Design the piece that passes a robot shoulder's torque from its reducer to the next link. Peak torque is 604 N m in both directions, and 200 pieces are needed a year.

Datum: the reducer's output face, with heights away from the reducer.

- Reducer output: 112 mm across, with twelve M6 threads on 84 mm. Its inner shaft, 52 mm across, spins fast and stands 1 mm above the datum. Its housing, 127 mm across, stands still and ends 1 mm below the datum.
- Next link: a port with a 138.1 mm bore slides over this part, from 1 mm below the datum to 14 mm above it. Eight radial M5 screws and two opposite 8 mm dowels come in through its wall, 6.5 mm above the datum.
- Cable tube: 29.98 mm across, through the middle. It must turn with this part but slide out once released from the outer side.
- There is free space inside the next link above 14 mm.

The torque comes in through a ring of axial screws and leaves through radial dowels, so the part is a thick disc. I turn it from 6061 bar, which gives the pilot and the spigot in true line.

A recess of 112.05 mm, 0.7 mm deep, centres it on the reducer. The rim round it clears the reducer's still housing by 0.3 mm. Twelve M6 screws at about 9 kN, with a friction of 0.15, hold 680 N m. Their heads are sunk in 11.1 mm counterbores over a web of 7.5 mm, below the outer face.

The rim is 138 mm across. Each dowel carries 604 / (2 × 0.069) = 4.4 kN and is pressed into a blind reamed hole. The M5 holes beside them are blind too, and all end short of the counterbores.

A second recess, 1.6 mm deep and 54 mm wide, clears the spinning shaft by 0.6 mm. In the middle a boss rises 7 mm, with a 30.03 mm bore and one M3 set screw for the cable tube.

The part in CadQuery (millimetres):

```python
"""Large output flange. The reducer's output face, the brief's datum, lies at z = 27, and z points away from the reducer."""

import math
import cadquery as cq

barrel, lap, spigot = 168, 15, 138
screw, port_screw_l, dowel = 5, 20, (8, 20)
out_z, gear_shaft, gear_screw = 27, 52, 6
out_d, out_pcd, counterbore = 112, 84, 11.1
tube_bearing = (30, 37, 4)
BAND_T = 1.5
JOINT_GAP = 1
PORT_SCREWS, PORT_DOWELS = (45, 75, 105, 135, 225, 255, 285, 315), (90, 270)  # degrees round the rim; the dowels carry the torque
TUBE_BOSS = (6, 7)
mouth = out_z - 2  # the housing's end at the output
face = mouth + JOINT_GAP  # the next link's port begins here
band_d = barrel - 8 - 2 * BAND_T
flange_top = face + lap
web = flange_top - out_z - gear_screw - 0.5  # under the heads of the output flange's screws
PITCH = {3: 0.5, 5: 0.8}
CLEAR = {6: 6.6}


def radial(d, z, angle, hole_d, depth):
    """A cutter for a hole that runs from diameter d towards the axis."""
    x, y = math.cos(math.radians(angle)), math.sin(math.radians(angle))
    r = d / 2 + 0.5
    plane = cq.Plane(origin=(r * x, r * y, z), xDir=(0, 0, 1), normal=(-x, -y, 0))
    return cq.Workplane(plane).circle(hole_d / 2).extrude(depth + 0.5)


# half section, as (radius, z)
low, top = out_z - 0.7, flange_top
bore, boss = (tube_bearing[0] + 0.03) / 2, tube_bearing[0] / 2 + TUBE_BOSS[0]
seat, end = out_z + 1.6, top + TUBE_BOSS[1]
flange = (
    cq.Workplane("XZ")
    .polyline([
        (bore + 0.4, seat),
        (gear_shaft / 2 + 1, seat),
        (gear_shaft / 2 + 1, out_z),
        ((out_d + 0.05) / 2, out_z),
        ((out_d + 0.05) / 2, low),
        (spigot / 2 - 0.3, low),
        (spigot / 2, low + 0.3),
        (spigot / 2, top - 1),
        (spigot / 2 - 1, top),
        (boss, top),
        (boss, end - 0.5),
        (boss - 0.5, end),
        (bore + 0.4, end),
        (bore, end - 0.4),
        (bore, seat + 0.4),
    ])
    .close()
    .revolve(360, (0, 0, 0), (0, 1, 0))
)

# screws into the gear's output
flange = (
    flange.copyWorkplane(cq.Workplane("XY", origin=(0, 0, flange_top)))
    .polarArray(out_pcd / 2, 0, 360, 12)
    .cboreHole(CLEAR[gear_screw], counterbore, flange_top - out_z - web)
)

# port screws and dowels round the rim
level, wall = face + lap / 2, (band_d - spigot) / 2
depth = port_screw_l - wall + 2
for angle in PORT_SCREWS:
    flange = flange.cut(radial(spigot, level, angle, screw, depth))
    # the core hole goes on under the thread
    flange = flange.cut(radial(spigot, level, angle, screw - PITCH[screw], depth + 2 * PITCH[screw]))
for angle in PORT_DOWELS:
    flange = flange.cut(radial(spigot, level, angle, dowel[0], dowel[1] - wall + 3.5))

# tube screw, through the boss's wall
flange = flange.cut(radial(2 * boss, flange_top + TUBE_BOSS[1] / 2, 15, 3, TUBE_BOSS[0] + 0.5))

result = flange
```
